Job: keep a toothed belt from wandering off its pulley. One part sits at each end of the pulley's toothed body; with two pulleys an axis, that is 2,000 a year.

Measure from the body's end face. The body is 38.66 mm across, with grooves 2.1 mm deep that run out through this face. A 25.01 mm journal carries on outward. A spacer of 30 mm outside diameter starts 3 mm from the face and clamps the part against it. The belt is 40 mm wide on a 41 mm body, and its back runs at 42.1 mm diameter. Everything turns together at up to 600 rpm inside a 47 mm bore, through which the assembled pulley is also inserted. The belt rubs the part lightly and now and then. Indoor air, no lubricant.

The belt's edge will touch this part, so it needs a smooth face that doesn't rust without oil. We turn it from stainless 303, face it to 3 mm and tumble it.

The outside is 46 mm. That stands 1.9 mm above the belt's back, so the belt can't climb over, and leaves 0.5 mm all round in the 47 mm bore.

The inner face is flat up to 39 mm diameter, just past the pulley's body. From there it leans away at 10°, which opens 0.6 mm at the rim. A belt that comes in slightly off line meets a slope and is steered back, where a square rim would catch its edge.

The bore is 25.1 mm, so it slips over the journal by hand, with 0.3 mm chamfers to start it. The spacer's clamping holds it.

The model, in CadQuery:

```python
"""Guide washer."""

from math import radians, tan
import cadquery as cq

WASHER_D = 46
WASHER_T = 3
SLIP_D = 25.1
FLARE_D, FLARE = 39, 10  # the washer leans away from the belt from this diameter on
edge = 0.3  # lead-in chamfer

WASHER_OUT = [(FLARE_D / 2, 0), (WASHER_D / 2, (WASHER_D - FLARE_D) / 2 * tan(radians(FLARE))), (WASHER_D / 2, WASHER_T)]
WASHER_IN = [
    (SLIP_D / 2 + edge, 0),
    (SLIP_D / 2, edge),
    (SLIP_D / 2, WASHER_T - edge),
    (SLIP_D / 2 + edge, WASHER_T),
]

washer = (
    cq.Workplane("XZ")
    .polyline(WASHER_OUT + WASHER_IN[::-1])
    .close()
    .revolve(360, (0, 0, 0), (0, 1, 0))
)

result = washer
```
